A benchtop instrument, 440 mm wide and 497 mm high, needs a lid that comes off for service with few screws and carries only its own weight. With x from the centre, y from the front and z from the bench, it starts behind trim ending at y 57 with 22 mm upper corners, and meets side covers whose tops lie at z 472. In front, two 4 mm pins at x ±110, z 450 stand out backwards from a beam, from y 57 to y 65, between screw heads starting at x ±156.5; at the back, the rear panel's outer face lies at y 608.5 and offers M4 nuts at x ±150, z 482; there is mains voltage inside, so the lid must be earthed, by a lead from a 6.3 mm spade tag inside the rear panel at x 120, z 400; an inner wall reaches up to z 494.5, the surface is wiped with 70% ethanol, and 100 are made a year.

Two pins and two screws are enough to hold this lid. It is lowered 10 mm too far back, pushed forward onto the pins and screwed from behind. The pins stand 8 mm out of the beam, so the 10 mm offset clears them.

It is 1.5 mm DC01 steel, laser-cut, bent and powder-coated. The long sides bend down on a 22 mm outer radius to match the trim, and end 0.5 mm above the side covers.

The front flange reaches down to z 442, because the pins are at z 450. It is 280 mm wide, to pass between the screw heads. Its 4.5 mm holes fit the 4 mm pins with little play. The rear flange is 360 mm wide and lies on the rear panel, with 5 mm holes for M4. Reliefs of 2 mm end both flanges, so their bends do not tear.

The paint keeps pins and screws from earthing the lid reliably, and the lid as drawn has no earth tag. Before coating, a 6.3 × 0.8 mm spade tag must be welded to its underside at x 120, y 540, and capped to stay bare. The earth lead is plugged on before the lid is closed, and comes off last when it is removed.

The lid weighs about 0.28 m² × 1.5 mm × 7.85 = 3.3 kg, 8 N at each of four points.

CAD program (build123d, mm):

```python
"""Roof."""

from build123d import *

HALF, DEPTH, TOP = 220, 610, 497
EAVE = 472
GAP = 0.5
ROOF_R = 22
ROOF_Y = 57.5
SHEET = 1.5
BEND_R = 1.5
BEAMS = [(51, 450), (362, 458)]
ROOF_PINS, ROOF_SCREWS, ROOF_SCREW_Z = (-110, 110), (-150, 150), 482
UP = (0, 0, 1)
RIGHT = (1, 0, 0)
FRONT = (0, -1, 0)
BACK = (0, 1, 0)
BELOW = (Align.CENTER, Align.CENTER, Align.MAX)
CUT = Mode.SUBTRACT


def seats(way, level, points=((0, 0),)):
    """Places on a face that looks along way at that level; points give the other two coordinates."""
    k = [abs(v) for v in way].index(1)
    across = RIGHT if k == 2 else Vector(UP).cross(Vector(way))
    return [Plane((*p[:k], level, *p[k:]), across, way).location for p in points]


def row(values, v=0):
    return [(u, v) for u in values]


def holes(places, d, depth):
    with Locations(*places):
        Cylinder(d / 2, depth, align=BELOW, mode=CUT)


def block(x, y, z, mode=Mode.ADD):
    with Locations((min(x), min(y), min(z))):
        Box(*(abs(b - a) for a, b in (x, y, z)), align=Align.MIN, mode=mode)


def folded(plane, points, span, radius=BEND_R):
    """Adds sheet that is bent along its middle line, between two levels over the plane."""
    with BuildSketch(plane.offset(span[0])) as section:
        with BuildLine():
            FilletPolyline(*points, radius=radius + SHEET / 2)
        trace(line_width=SHEET)
    extrude(section.sketch, span[1] - span[0], dir=plane.z_dir)


x, z, lip = HALF - SHEET / 2, TOP - SHEET / 2, BEND_R + 2 * SHEET
with BuildPart() as roof:
    folded(Plane.XZ, [(-x, EAVE + GAP), (-x, z), (x, z), (x, EAVE + GAP)], (-DEPTH, -ROOF_Y), ROOF_R - SHEET)
    for y, way, half, foot in (ROOF_Y, 1, 140, BEAMS[0][1] - 8), (DEPTH, -1, 180, ROOF_SCREW_Z - 8):  # flanges
        block((-half - 2, half + 2), (y, y + way * lip), (EAVE, TOP), CUT)
        folded(Plane.YZ, [(y + way * 20, z), (y + way * SHEET / 2, z), (y + way * SHEET / 2, foot)], (-half, half))
    holes(seats(FRONT, ROOF_Y, row(ROOF_PINS, BEAMS[0][1])), 4.5, SHEET)
    holes(seats(BACK, DEPTH, row(ROOF_SCREWS, ROOF_SCREW_Z)), 5, SHEET)

result = roof.part
```
